Keep two pieces of stainless steel from rubbing on each other, in sea water and without grease.
- One is a plate, 6 mm thick, with a 14 mm hole. The part must stay in that hole by itself.
- The other is a shoulder screw, 10 mm in diameter, on which the plate turns by 20 degrees when a sonar array is reset by hand.
- The plate may also slide along the screw, 2 mm each way. On one side its face then comes up to a steel block. On the other, 2 mm remain to the screw's head, which is 16 mm across.
- Radial load: up to 560 N when the tow cable snatches.
- 2 to 50 °C.
- 48 a year.

Stainless on stainless galls, so a plastic goes between. Acetal takes up little water, turns cleanly and runs dry. The load is small for it: 560 N on the 10 × 5.3 mm that the plate backs, the shank less its chamfer, is 10.6 MPa.

The shank is 14.1 mm in diameter and holds by its 0.1 mm of press. Pressing it in narrows the bore, so I make that 10.2 mm to keep the screw free. A 0.5 mm chamfer starts the shank in the hole.

The shank is 5.8 mm long, 0.2 short of the plate's far face, so it never scrapes on the block. On the other side an 18 mm flange covers the screw's head and keeps steel off steel. It is 1.8 mm thick and just fits the 2 mm that remain at the end of the slide. The bush is turned and bored in one chucking, then parted off.

The model, in build123d:

```python
"""Pivot bush."""

from build123d import *

LEAD_IN = 0.5
PIVOT_D = 10
BUSH_D = 14
BUSH_FLANGE_D = 18
BUSH_FLANGE_T = 1.8
TILT_T = 6
BUSH_TIGHT = 0.1
BUSH_PLAY = 0.2
ON = (Align.CENTER, Align.CENTER, Align.MIN)
UNDER = (Align.CENTER, Align.CENTER, Align.MAX)

with BuildPart() as bush:
    Cylinder(BUSH_FLANGE_D / 2, BUSH_FLANGE_T, align=ON)
    Cylinder((BUSH_D + BUSH_TIGHT) / 2, TILT_T - 0.2, align=UNDER)
    chamfer(bush.edges().sort_by(Axis.Z)[0], LEAD_IN)
    Hole((PIVOT_D + BUSH_PLAY) / 2)

result = bush.part
```
